In a three-stage telescopic boom this is the middle stage. It slides 500 mm in an outer tube that is 98 mm square inside, and holds an inner tube 80 mm square outside. Ten round spigots, 12 mm in diameter, locate five slide pads near its rear end: two pads on top, 29 mm either side of the middle, one under the middle, and one on each side 29 mm above the middle, with spigots 15 mm ahead of and behind the pads' centre. From that centre, a 20 mm cross pin that locks the inner tube lies 987 mm forward. The outer tube's own pads lie 897.5 mm forward when closed and 397.5 mm when extended. There this stage bends by up to 3.5 kN m. Output is 150 a year, for indoor sites.

Between 98 mm and 80 mm, a standard 90 x 90 x 4 mm hollow section in S355 leaves 4 mm a side for pads and shims outside and, nominally, 1 mm a side for the inner tube. As normally supplied, the section keeps its weld bead inside, and bead and size tolerances together can use up that gap and jam the inner tube. So the tube must be ordered with the inner bead removed, and each length paired with an inner tube that slides through it before it is drilled. Its section modulus is about 36,000 mm³, so 3.5 kN m gives 97 MPa.

Extended, the pads' 397.5 mm span turns that moment into about 9 kN at the rear. The two upper pads take it near the tube's corners, where the walls are stiffest. Their 12.2 mm spigot holes lie at the tail, where the bending has almost run out.

The cross-pin hole is 20.5 mm and goes through both side walls at mid-height, where bending stress is lowest. The tube reaches 30 mm behind the pads' centre and 1,022 mm ahead of it at mid-height, with its mouth cut at 27 degrees.

It is sawn and drilled, and the end edges are rounded by hand, as the tube is too long to tumble. The finish is powder coat.

The part in CadQuery (millimetres):

```python
"""Middle boom. x runs forward along the tube's middle, from 25 mm ahead of the pads' centre; z is up."""

import math
import cadquery as cq

EDGE_BREAK = 0.3  # on cut edges that a hand meets; those that the tumbler or the mill breaks are drawn square
BOOM_WALL = 4
MID = 90
MID_BACK = -55
MID_MOUTH = 997
MID_SLANT = 27
PIN_X = 962
LOCK_PIN = 20
PAD_OFF = 29
SPIGOT_HOLE = 12.2
SPIGOTS = ((-15, 0), (15, 0))
TAIL_PAD_X = -25
AHEAD = (1, 0, 0)


def at(point, way):
    """A place whose z points along way."""
    return cq.Plane(origin=point, xDir=AHEAD, normal=way)


def hollow_section(w, h, wall, start, length):
    """EN 10219 hollow section, its outer corners two walls in radius."""
    plane = cq.Workplane("YZ", origin=(start, 0, 0))
    outer = plane.rect(w, h).extrude(length).edges("|X").fillet(2 * wall)
    inner = plane.rect(w - 2 * wall, h - 2 * wall).extrude(length).edges("|X").fillet(wall)
    return outer.cut(inner)


def deburr(piece):
    """Breaks the edges round the piece's first and last face along x: bench work, on what is too large to tumble or to clamp."""
    return piece.faces("<X or >X").edges().fillet(EDGE_BREAK)


def pad_seats(x, half, loaded):
    """Five seats round a square tube that lies along x, facing out: two on the loaded face (1 top, -1 bottom), one opposite, and one on each side next to the pair.

    The tail's pads so run in other tracks than those in the outer tube's mouth, and pass them as the tube goes in; the middle of each side stays free for the tube's seam.
    """
    return ([at((x, y, loaded * half), (0, 0, loaded)) for y in (-PAD_OFF, PAD_OFF)] + [at((x, 0, -loaded * half), (0, 0, -loaded))]
            + [at((x, i * half, loaded * PAD_OFF), (0, i, 0)) for i in (-1, 1)])


TAIL_SEATS = pad_seats(TAIL_PAD_X, MID / 2, 1)

tube = hollow_section(MID, MID, BOOM_WALL, MID_BACK, MID_MOUTH - MID_BACK + MID)

# slanted mouth
run = MID * math.tan(math.radians(MID_SLANT))
tube = tube.cut(
    cq.Workplane("XZ")
    .polyline([
        (MID_MOUTH - run, MID),
        (MID_MOUTH + run, -MID),
        (MID_MOUTH + 2 * MID, -MID),
        (MID_MOUTH + 2 * MID, MID),
    ])
    .close()
    .extrude(MID, both=True)
)
tube = deburr(tube)

# lock pin, through both sides
tube = tube.cut(cq.Workplane("XZ", origin=(PIN_X, 0, 0)).circle((LOCK_PIN + 0.5) / 2).extrude(MID, both=True))

# pad spigots
for seat in TAIL_SEATS:
    tube = tube.cut(cq.Workplane(seat).pushPoints(SPIGOTS).circle(SPIGOT_HOLE / 2).extrude(-BOOM_WALL))

result = tube
```
